- One half of the flat box in which a vacuum gate valve's carriage rolls. The halves meet on the box's mid-plane. Heights count from there, lengths from the port axis.
- Carriage: needs a room 59.5 mm wide with its floor at 10.2 mm. Its 20 mm wheels run 24.5 to 29.3 mm either side of centre, and side rollers run on the side walls.
- End plate: closes the box 33.5 mm ahead of the axis.
- Rear flange: its socket, 65.2 x 25.2 mm with 6.1 mm corners, takes the last 4 mm of the box and ends 78.5 mm behind the axis.
- Port flange: seats at 12.5 mm; bore 38.1 mm, spigot 40.9 mm by 1 mm long.
- Loads: 1 bar from outside; shut, 650 N from the wheels and 870 N on the end plate.
- Vacuum to 1e-11 mbar, bake at 200 °C.
- 600 a year, with no money for casting tools.

The half is a channel of 304L, laser-cut from 3 mm sheet and folded. Milled from solid bar, 59.5 · 20.4 / (65 · 25) = 75% of the box would become chips.

A fold and a long weld don't leave tracks true to size. The room is therefore broached after the two halves are joined, and the back is skimmed parallel to it. That leaves a 2.3 mm floor and 2.75 mm sides. On the plain floor beyond the port flange, 1 bar gives 0.75 · 0.1 · 59.5² / 2.3² = 50 MPa, even with its edges free to turn.

The port is cut last, so it lies true to the finished tracks. Its hole is only 38.1 mm, which keeps about 5 mm of floor between hole and wheels. A 41 mm counterbore, 1 mm deep, centres the port flange. The 6 mm corners overlap the rear socket's by up to 0.2 mm and must be eased to fit.

The part in CadQuery (millimetres):

```python
"""Lower case half."""

import cadquery as cq

PORT_X, BORE = -86.5, 38.1
PILOT_D, PILOT_L = 41, 1  # the port flange's spigot
CASE_W, CASE_H, CASE_R = 65, 25, 6
ROOM_W, ROOM_H, ROOM_R, CASE_SKIM = 59.5, 20.4, 1.5, 0.3
CASE_END = -120
FLANGE_T = 12
CASE_SOCKET = 4
CASE_START = CASE_SOCKET - FLANGE_T


def case_half():
    """Two channels are butt-welded, and only then broached inside: the tracks of wheels and rollers are to size, and the seams' roots flush.
    The backs are skimmed true to the tracks, and the ports are cut last."""
    length = CASE_START - CASE_END
    end = cq.Workplane("YZ", origin=(CASE_END - PORT_X, 0, 0))
    case = end.rect(CASE_W, CASE_H + 2 * CASE_SKIM).extrude(length).edges("|X").fillet(CASE_R)
    room = end.rect(ROOM_W, ROOM_H).extrude(length).edges("|X").fillet(ROOM_R)
    half = end.center(0, CASE_H / 4).rect(CASE_W, CASE_H / 2).extrude(length)
    return case.cut(room).intersect(half)


result = (
    case_half()
    .copyWorkplane(cq.Workplane("XY", origin=(0, 0, CASE_H / 2)))
    .pushPoints([(0, 0)])
    .cboreHole(BORE, PILOT_D, PILOT_L)
)
```
